A joystick's ball stud moves this part 1 mm each way sideways, and the part swings a bell crank. It also travels 1 mm each way fore and aft with the guide above it.

Positions are from the joystick's axis at the base plate's top, with y rearward.

- Above: a ball-guide rail, 21 x 5 mm along x, underside at z = 3.2, tapped M2.5 at x = ±7.5.
- Below: the plate, at z = 0.
- On the axis: the stud's 4.03 mm shank, pressed in from below up to its collar at z = 0.3.
- Crank tip: stainless, 4 mm round, 2.9 mm thick from z = 0.3, centre (3, 18). The crank's 6 mm hub is at (3, 26).
- Ball guides stand beyond x = ±9 from y = 6.5 rearward.
- Force at the tip: up to 43 N sideways. No lubrication.

Needed: 200 a year.

Only 3.2 mm lies between plate and rail, so the part is a flat plate 2.9 mm thick, running 0.3 mm clear. Both M2.5 rail screws are countersunk from below for the same reason.

The fork rubs dry on a stainless tip. Brass suits that pairing, needs no coating and takes the stud's press fit in a reamed 4 mm hole. Outline, fork and holes are milled in one set-up, which keeps the fork true to the stud. No end mill can cut a sharp inner corner, so the two where the tail meets the head have a 1.5 mm radius, which a 3 mm cutter leaves. They stay clear of the ball guides over the whole travel.

A 21 x 8 mm head matches the rail. From it an 8 mm wide tail runs back to y = 20.3, short of the crank's hub even after 1 mm of travel. Its slot is 4.04 mm wide and open at the rear. The tip's centre wanders between y = 17 and 19 in it and stays inside at both ends.

Each prong is 1.98 mm wide. With the tip at y = 19, 43 N bends its thinnest section to about 55 MPa.

CAD program (CadQuery, mm):

```python
"""Cross slider. Hangs under its ball guide with the ball stud; its fork turns the bell crank."""

import cadquery as cq

SLIP = 0.04  # the fork's play on the crank's tip
CLEAR = {2: 2.4, 2.5: 2.9, 3: 3.4}
SUNK_D = {2: 4.5, 2.5: 5.6}
CROSS_Z, CROSS_T = 0.3, 2.9
CRANK_X = 3
CRANK_Y = 26
CRANK_R = 8
CRANK_TIP = 4
RAIL_PITCH = 15
SHORT_RAIL = 21
STUD_SEAT_D = 4

FORK_W, FORK_WALL = CRANK_TIP + SLIP, 2
FORK_OUTER = CRANK_TIP + 2 * FORK_WALL

end = CRANK_Y - CRANK_R + 2.3

tail = (
    cq.Workplane("XY", origin=(CRANK_X, end / 2, CROSS_Z))
    .rect(FORK_OUTER, end)
    .extrude(CROSS_T)
)
slot = (
    cq.Workplane("XY", origin=(CRANK_X, end, CROSS_Z))
    .slot2D(7.4 + FORK_W, FORK_W, 90)
    .extrude(CROSS_T)
)

slider = (
    cq.Workplane("XY", origin=(0, 0, CROSS_Z))
    .rect(SHORT_RAIL, 8)
    .extrude(CROSS_T)
    .edges("|Z")
    .fillet(1)
    .union(tail)
    .edges("|Z")
    .edges(
        cq.selectors.BoxSelector(
            (CRANK_X - FORK_OUTER / 2 - 0.1, 3.9, CROSS_Z),
            (CRANK_X + FORK_OUTER / 2 + 0.1, 4.1, CROSS_Z + CROSS_T),
        )
    )
    .fillet(1.5)  # the inner corners beside the tail, for a 3 mm cutter
    .cut(slot)
)

# the screws are sunk from below, either side of the ball stud's seat
slider = (
    slider.faces("<Z")
    .workplane(origin=(0, 0, CROSS_Z))
    .rarray(RAIL_PITCH, 1, 2, 1)
    .cskHole(CLEAR[2.5], SUNK_D[2.5], 90)
    .faces("<Z")
    .workplane(origin=(0, 0, CROSS_Z))
    .hole(STUD_SEAT_D)
)

result = slider
```
